A removable tank for 16 litres of water drops through the middle of a drone from above. Datum: x from the midplane, y aft, z from the ground; mm.

- It rests on two rails, tops at z 536, inner faces at x ±102.
- Stops stand at y -88.5 and 61.5.
- In front, a canopy's rear face leans forward from (y -93, z 558) to (-167, 690).
- Behind, a sprung catch 30 wide hooks over a ledge at z 655, y 64.
- Lower down, a sensor at z 215 in front, and behind a crossbar at z 240 with a bracket's shelf at z 219, leave y -91 to 94 free.
- Outlet: a 35 neck facing down at (0, -2), rim at z 130.
- Two filler caps for 108 necks, 90 bore. All threads have 6 lead.

Keep everything below z 900. One person carries it full. At full thrust the water weighs 2.3 times normal. Sun, knocks. 1,000 a year.

A seamless hollow shape of this size calls for blow moulding, and HDPE with a UV stabiliser survives drops and sun; without one, sun makes it brittle. The wall is 2.5 mm. Air goes in through the outlet, the threads form in the mould, and the domes that close the filler necks are routed out.

A wide head, 304 mm across, rests on the rails. Its front leans with the canopy, about 3 mm clear. A waist of 202 mm centres it between the rails with 1 mm a side. The sump below is 168 x 136 mm and holds about 7 litres, the head the rest.

With 0.55 m of water at 2.3 g the sump's foot sees 12 kPa. A hollow flute in front and raised beads on the sides stiffen its flat walls.

The filler necks tilt outward by 25°, which leaves the middle free for a hollow handle that tops out at z 871. Some 17 kg calls for four fingers; a low bar between the caps would leave an opening at most 67 mm wide and 35 mm high, which takes three. So the bar's axis lies at z 860, above the caps, with at least 100 mm clear between the legs for 30 mm under it. The legs lean with the necks, at least 10 mm from them, so that the caps fit and come off. A lug on the back reaches under the catch.

The part in build123d (millimetres):

```python
"""Tank."""

import functools
import math
from build123d import *

FLOOR_Z = 483
FLOOR_T = 3
REAR_TOP = 605
RAIL_X = 112
RAIL_W = 20
RAIL_H = 50
TANK_CATCH_W = 30
TANK_CATCH_H = 50
TANK_LUG_Y = 64.4
TANK_WALL, TANK_ROUND, TANK_SEAT = 2.5, 8, FLOOR_Z + FLOOR_T + RAIL_H
TANK_X, TANK_TOP, TANK_FRONT, TANK_BACK, SUMP_X = 152, 756, -88, 61, 84
NECK_AT, NECK_TILT, NECK_D, NECK_SHOULDER, NECK_TOP, NECK_BORE = (109, -25, 733), 25, 108, 24, 57, 90
OUTLET_Y = -2
OUTLET_D = 35
OUTLET_Z = 130
LEAD = 6
BEAD_START = -16
BEAD_H = 1.2
SIDES = (1, -1)
CUT = Mode.SUBTRACT
FRONT = Plane.XZ  # a sketch in x, z; its normal points forward


def tan(degrees):
    return math.tan(math.radians(degrees))


def both_sides(half):
    return [*half, *[(-x, y) for x, y in reversed(half) if x]]


def point(place, *at):
    return (place * Pos(*at)).position


def way(place, *along):
    return point(place, *along) - place.position


def outline(points, r=0):
    """A sketch through the points, its corners rounded by r."""
    turning = sum(a[0] * b[1] - b[0] * a[1] for a, b in zip(points, [*points[1:], points[0]]))
    with BuildSketch() as sketch:
        Polygon(*(points if turning > 0 else points[::-1]), align=None)
        if r:
            fillet(sketch.vertices(), r)
    return sketch.sketch


def posts(spots, d, z0, z1, draft=0, on=Plane.XY, mode=Mode.ADD):
    """Round bosses or holes from z0 to z1 above a plane; they narrow by the draft on the way."""
    h, along = abs(z1 - z0), on.z_dir * (1 if z1 > z0 else -1)
    feet = [Plane(on.from_local_coords((x, y, z0)), on.x_dir, along) for x, y in spots]
    return add([Solid.make_cone(d / 2, d / 2 - h * tan(draft), h, foot) if draft else Solid.make_cylinder(d / 2, h, foot)
                for foot in feet], mode=mode)


def turned(profile, on=Plane.XY, mode=Mode.ADD):
    """Revolves a profile of (radius, height) about a plane's normal."""
    with BuildPart() as round_body:
        revolve(Plane.XZ * outline(profile), Axis.Z)
    solid = on * round_body.part.solid()
    return solid if mode == Mode.PRIVATE else add(solid, mode=mode)


def coil(section, z, turns, lead=LEAD):
    """Sweeps a section of (radius, height) up a right-handed helix that starts on +Y."""
    with BuildPart() as thread:
        with BuildLine():
            Helix(lead, lead * turns, section[0][0])
        sweep(Plane.XZ * outline(section), is_frenet=True)
    return Pos(0, 0, z) * Rot(0, 0, 90) * thread.part.solid()


def facet(a, b, c, inside):
    """The plane through three corners, as (point, outward normal)."""
    a = Vector(a)
    normal = (Vector(b) - a).cross(Vector(c) - a).normalized()
    return a, normal if normal.dot(a - Vector(inside)) > 0 else -normal


def faceted(facets, inset=0):
    """A convex body, symmetric in x, trimmed from a block by its facets. With inset: the room inside that wall."""
    with BuildPart() as body:
        Box(2000, 2000, 2000)
        for at, normal in facets:
            normal = Vector(normal).normalized()
            at = Vector(at) - normal * inset
            for side in SIDES if abs(normal.X) > 1e-6 else (1,):
                split(bisect_by=Plane((side * at.X, at.Y, at.Z), z_dir=(side * normal.X, normal.Y, normal.Z)), keep=Keep.BOTTOM)
    return body.part.solid()


NECKS = [Pos(side * NECK_AT[0], *NECK_AT[1:]) * Rot(0, 0, 90 - 90 * side) * Rot(0, NECK_TILT, 0) for side in SIDES]


def parted(at, normal):
    """A face along the mould's pull becomes two that lean away from the parting line."""
    return [(at, Vector(normal).normalized() + (0, side * tan(1.2), 0)) for side in SIDES]


def neck_bead(d, rim):
    r = d / 2
    add(rim * coil([(r - 0.6, -1.2), (r + BEAD_H, -0.5), (r + BEAD_H, 0.5), (r - 0.6, 1.2)], BEAD_START, 1.5))


OUTLET_RIM = Pos(0, 0, OUTLET_Z) * Rot(180, 0, 0)
BLEND = 2  # the radius where necks, handle and sump meet the body


def neck_profile(wall):
    r = NECK_D / 2
    with BuildSketch() as profile:
        add(outline(both_sides([(r + 3, -45), (r + 3, NECK_SHOULDER - 1.5), (r, NECK_SHOULDER + 1.5), (r, NECK_TOP)]), 4.8))
        if wall:
            offset(amount=-wall)
        split(bisect_by=Plane.YZ)
    return Plane.XZ * profile.sketch


@functools.cache
def tank_body(wall=0):
    """The tank as blown, with closed necks; with wall, the room inside it."""
    y, middle = NECK_AT[1], (0, -30, 650)
    peak, brow, crown, temple, shoulder, hip = (0, -166, 694), (77, -155, 676), (0, -119, 752), (74, -96, 747), (TANK_X, -86, 713), (TANK_X, -68, 596)
    head = [facet(peak, brow, crown, middle), facet(brow, shoulder, temple, middle), facet(brow, shoulder, hip, middle),
            facet(peak, (0, TANK_FRONT, 556), (50, TANK_FRONT, 556), middle), ((0, TANK_BACK, 0), (0, 1, 0)),
            ((TANK_X, 28, 0), (1, 1, 0)), ((0, TANK_BACK, 722), (0, 1, 1)),
            *parted((TANK_X, y, 0), (1, 0, 0)), *parted((TANK_X, y, 596), (2, 0, -1)), ((0, 0, TANK_SEAT), (0, 0, -1)),
            *parted((0, y, TANK_TOP), (0, 0, 1)), *parted(NECK_AT, way(NECKS[0], 0, 0, 1))]
    sump = [*parted((SUMP_X, OUTLET_Y, 0), (1, 0, 0)), ((0, TANK_FRONT, 0), (0, -1, 0)), ((0, TANK_BACK - 13, 0), (0, 1, 0)),
            ((SUMP_X, -70, 0), (1, -1, 0)), ((SUMP_X, 36, 0), (1, 1, 0)), ((0, 0, 620), (0, 0, 1)),
            ((SUMP_X, 0, 198), (0.6, 0, -1)), ((0, TANK_FRONT, 206), (0, -0.68, -1)), ((0, TANK_BACK, 194), (0, 0.8, -1))]
    waist = [*parted((RAIL_X - RAIL_W / 2 - 1, OUTLET_Y, 0), (1, 0, 0)), ((0, OUTLET_Y - 45, 0), (0.3, -1, 0)), ((0, OUTLET_Y + 45, 0), (0.2, 1, 0)),
             ((0, 0, 580), (0, 0, 1)), *parted((SUMP_X, OUTLET_Y, FLOOR_Z + 8), (1, 0, -1))]  # centres the tank between the rails
    with BuildPart() as handle:
        with BuildLine(FRONT.offset(-y)) as bow:
            FilletPolyline((-26, 740), (-82, 860), (82, 860), (26, 740), radius=16)  # room for four fingers; the legs lean with the necks, clear of the caps
        with BuildSketch(Plane(bow.line @ 0, (0, 1, 0), bow.line % 0)):
            RectangleRounded(26 - 2 * wall, 22 - 2 * wall, TANK_ROUND - wall)
        sweep()
    with BuildPart() as neck:
        revolve(neck_profile(wall), Axis.Z)
    head, sump, waist = [faceted(facets, TANK_ROUND).offset_3d([], TANK_ROUND - wall, kind=Kind.ARC) for facets in (head, sump, waist)]
    outlet = Solid.make_cylinder(OUTLET_D / 2 - wall, 60, Plane((0, OUTLET_Y, OUTLET_Z - wall)))
    with BuildPart() as body:
        add(head)
        for limb in (sump, waist, handle.part, *[place * neck.part for place in NECKS], outlet):
            before = body.part
            add(limb)
            fillet(new_edges(before, limb, combined=body.part), BLEND + wall)
        # A stiffening flute in front; on the parting line, beads in place of flutes
        for x, fy, r, mode in ((0, TANK_FRONT - 44, 50 + wall, CUT), *[(side * (SUMP_X - 47), OUTLET_Y, 50 - wall, Mode.ADD) for side in SIDES]):
            turned([(0, 215), (r - 9, 215), (r, 245), (r, 474), (r - 9, 504), (0, 504)], Plane((x, fy, 0), (0, -1, 0), (0, 0, 1)), mode)
        for place in NECKS:  # a buttress under each neck
            turned([(0, -44), (22 - wall, -44), (22 - wall, 13 - wall / 2), (16 - wall, 19 - wall / 2), (0, 19 - wall / 2)], Plane(place * Pos(39, 0, 0) * Rot(0, 0, 180)))
        ledge = REAR_TOP + TANK_CATCH_H  # the lug under the catch
        before = body.part
        lug = add(faceted([((0, TANK_LUG_Y, 0), (0, 1, 0)), ((0, TANK_BACK - 10, 0), (0, -1, 0)), ((0, TANK_BACK, ledge), (0, tan(2), 1)),
                           ((TANK_CATCH_W / 2 + 3, TANK_LUG_Y, 0), (1, 1, 0)), ((0, TANK_LUG_Y, ledge - 10), (0, 3, -1))], wall))
        fillet(new_edges(before, lug, combined=body.part), 0.5 + wall)
        if not wall:
            for place in NECKS:
                neck_bead(NECK_D, place * Pos(0, 0, NECK_TOP))
            neck_bead(OUTLET_D, Pos(0, OUTLET_Y, 0) * OUTLET_RIM)
    return body.part


with BuildPart() as tank:
    add(tank_body())
    add(tank_body(TANK_WALL), mode=CUT)
    for neck in NECKS:
        posts([(0, 0)], NECK_BORE, NECK_TOP - 6, NECK_TOP + 6, on=Plane(neck), mode=CUT)

result = tank.part
```
